This spindle rolls and indexes a gear cutter to 5 µm at the rim while 300 N acts up to 121 mm in front of its nose. Rearward from the nose face it takes a Morse 5 shank, 129.5 mm long; a labyrinth of 96.6 mm bore at 94 to 112 mm; a 7014 bearing pair at 120 to 160; a seal for a 68 mm shaft at 218 to 228; an index wheel of 60 mm bore at 264 to 314, with an 18 x 11 x 40 mm key; a seal for 58 mm at 374 to 384; a 7010 pair at 396 to 428; an encoder of 40 mm bore at 444 to 477; and the nut of an M20 drawbar at 478 mm. Lock nuts M70, M60 and M50 x 1.5 follow the front pair, wheel and rear pair, all fitted from the rear; oil stands between the seals, and 20 spindles are needed a year.

Bearings, wheel and nuts all come on from the rear, so the seats step down from 70 to 60, 50 and 40 mm, and each part passes the seats behind its own. Shoulders at 120, 264 and 396 mm locate the two bearing pairs and the wheel.

Strength does not set these diameters. At the front pair's shoulder the load gives 300 N x 241 mm / 29,800 mm³ = 2.4 MPa. The large front seat is there for stiffness.

The spindle is turned from 16MnCr5 and gun drilled 21 mm for the drawbar. Its nose and both seal tracks are case hardened, as arbors are changed in the nose and the seals' lips would wear grooves in soft tracks, and the taper is ground true to the bearing seats. Behind the taper the bore is relieved to 38.2 mm, so that the arbor's end cannot touch before its cone seats.

Each seal track ends in a 20° cone that opens the lip during assembly. The ground seats have undercuts 0.3 mm deep with rounded corners, which let the rings reach their shoulders.

The part in FreeCAD (millimetres):

```python
"""Work spindle."""

import math

import FreeCAD as App
import Part
from FreeCAD import Vector

SPINDLE_FIT = 0.004
RUN_OUT, ROOT_R, SHOULDER_R = (0.3, 2.5, 15), 0.6, 0.8  # DIN 509 E 0.6 x 0.3: depth, width, ramp; corner radii of hardened shafts
SEAL_LEAD = 20
KEYS = {14: (5, 5, 3), 19: (6, 6, 3.5), 22: (8, 7, 4), 25: (8, 7, 4), 30: (8, 7, 4), 60: (18, 11, 7), 63.5: (10, 8, 5)}  # DIN 6885: width, height, depth in the shaft
WORK_FRONT_PAIR, WORK_REAR_PAIR, WORK_WHEEL_SEAT, WORK_SPINDLE_L = 120, 396, (264, 314), 478
FRONT_SEAL = (68, 100, 10)
REAR_SEAL = (58, 90, 10)
SEAL_CONES = (64, 54.8)
MT5_D, MT5_TAPER, MT5_L = 44.399, 0.0526, 129.5  # DIN 228 Morse taper 5


def outline(corners):
    """A face in the XZ plane through corners (x, z) or (x, z, radius)."""
    points, turns = [Vector(c[0], 0, c[1]) for c in corners], []
    for k, (corner, p) in enumerate(zip(corners, points)):
        r = corner[2] if len(corner) > 2 else 0
        if not r:
            turns.append((p,))
            continue
        a = (points[k - 1] - p).normalize()
        b = (points[(k + 1) % len(points)] - p).normalize()
        half = a.getAngle(b) / 2
        reach = r / math.tan(half)
        turns.append((p + a * reach, p + (a + b).normalize() * (r / math.sin(half) - r), p + b * reach))
    edges = []
    for before, turn in zip(turns[-1:] + turns, turns):
        if (turn[0] - before[-1]).Length > 1e-6:
            edges.append(Part.LineSegment(before[-1], turn[0]).toShape())
        if len(turn) > 1:
            edges.append(Part.Arc(*turn).toShape())
    return Part.Face(Part.Wire(edges))


def turned(profile):
    """A closed profile of (diameter, z) or (diameter, z, radius), revolved about z."""
    section = outline([(p[0] / 2, *p[1:]) for p in profile])
    return section.revolve(Vector(0, 0, 0), Vector(0, 0, 1), 360)


def relief(d, pitch):
    """The diameter of a thread's relief groove, after DIN 76."""
    return round(d - 1.6 * pitch, 1)


def hard_shaft(start, steps):
    """A shaft without a sharp inside corner, through steps of (diameter, end), (diameter, end, RUN_OUT) for a ground seat, or threaded()."""
    profile, ends, sizes = [], [start, *(s[1] for s in steps)], [0, *(s[0] for s in steps), 0]
    for (d, end, *form), z, before, after in zip(steps, ends, sizes, sizes[2:]):
        for at, inward, other in ((z, 1, before), (end, -1, after)):
            if other < d:
                lead = max([0 if other else 1, *form[1:]])
                corner = [(d - 2 * lead, at), (d, at + inward * lead)]
            elif form:
                deep, width, ramp = form[0]
                corner = [(d - 2 * deep, at + inward * run, ROOT_R) for run in (0, width - deep / math.tan(math.radians(ramp)))] + [(d, at + inward * width)]
            else:
                corner = [(d, at, SHOULDER_R)]
            profile += corner[::inward]
    return turned(list(dict.fromkeys([(0, start), *profile, (0, ends[-1])])))


def threaded(d, end, pitch):
    """The step of a thread on a hard shaft, with its DIN 76 relief and its chamfer."""
    return d, end, ((d - relief(d, pitch)) / 2, 2.7 * pitch, 30), min(1, 0.7 * pitch)


def locked_seat(seat, d, span, pitch):
    """The steps of a hard shaft from a ground seat to the end of its lock nut's thread."""
    return [(seat, span[0] - 2 * pitch, RUN_OUT), threaded(d, span[1], pitch)]


def seal_land(d, small, start, end):
    """The ring to turn off a shaft for a lip's track, which ends in a cone with a rounded edge."""
    cone = (d - small) / 2 / math.tan(math.radians(SEAL_LEAD))
    return turned([(d + 4, start - 2), (d, start), (d, end - cone, 2), (small, end), (d + 4, end)])


def keyseat(d, middle, length, r):
    """The pocket of a DIN 6885 key in a shaft along z, on its +y side, with the radius r round its floor."""
    w, _, depth = KEYS[d]
    half, y = w / 2, d / 2 - depth
    low, high = middle - length / 2 + half, middle + length / 2 - half
    slot = Part.Wire([
        Part.LineSegment(Vector(half, y, low), Vector(half, y, high)).toShape(),
        Part.Arc(Vector(half, y, high), Vector(0, y, high + half), Vector(-half, y, high)).toShape(),
        Part.LineSegment(Vector(-half, y, high), Vector(-half, y, low)).toShape(),
        Part.Arc(Vector(-half, y, low), Vector(0, y, low - half), Vector(half, y, low)).toShape(),
    ])
    pocket = Part.Face(slot).extrude(Vector(0, d - y, 0))
    return pocket.makeFillet(r, [e for e in pocket.Edges if e.CenterOfMass.y < y + 0.01])


WORK_BARREL = WORK_FRONT_PAIR - 6


def morse_taper():
    return Part.makeCone(MT5_D / 2, (MT5_D - MT5_TAPER * MT5_L) / 2, MT5_L)


WORK_THREADS = [(70, (WORK_FRONT_PAIR + 41, WORK_FRONT_PAIR + 60), 1.5), (60, (WORK_WHEEL_SEAT[1] + 1, WORK_WHEEL_SEAT[1] + 18), 1.5), (50, (WORK_REAR_PAIR + 33, WORK_REAR_PAIR + 47), 1.5)]
INDEX_BORE = 60
DRAWBAR_WAY = 21
MT5_FLOOR = (38.2, MT5_L + 8)
SEAL_LANDS = [(span[1], shoulder) for (_, span, _), shoulder in zip(WORK_THREADS, (WORK_WHEEL_SEAT[0], WORK_REAR_PAIR))]

ends = (WORK_WHEEL_SEAT[0], WORK_REAR_PAIR, WORK_THREADS[2][1][1])
seats = [step for (d, span, pitch), end in zip(WORK_THREADS, ends) for step in locked_seat(d + SPINDLE_FIT, d, (span[0], end), pitch)]
spindle = hard_shaft(0, [(96, WORK_BARREL), (82, WORK_FRONT_PAIR), *seats, (40, WORK_SPINDLE_L)])
for seal, small, span in zip((FRONT_SEAL, REAR_SEAL), SEAL_CONES, SEAL_LANDS):
    spindle = spindle.cut(seal_land(seal[0], small, *span))
spindle = spindle.cut(morse_taper())
spindle = spindle.cut(Part.makeCylinder(MT5_FLOOR[0] / 2, MT5_FLOOR[1]))
spindle = spindle.cut(Part.makeCylinder(DRAWBAR_WAY / 2, WORK_SPINDLE_L))
spindle = spindle.cut(keyseat(INDEX_BORE, sum(WORK_WHEEL_SEAT) / 2, 40, ROOT_R))

result = spindle.removeSplitter()
Part.show(result)
```
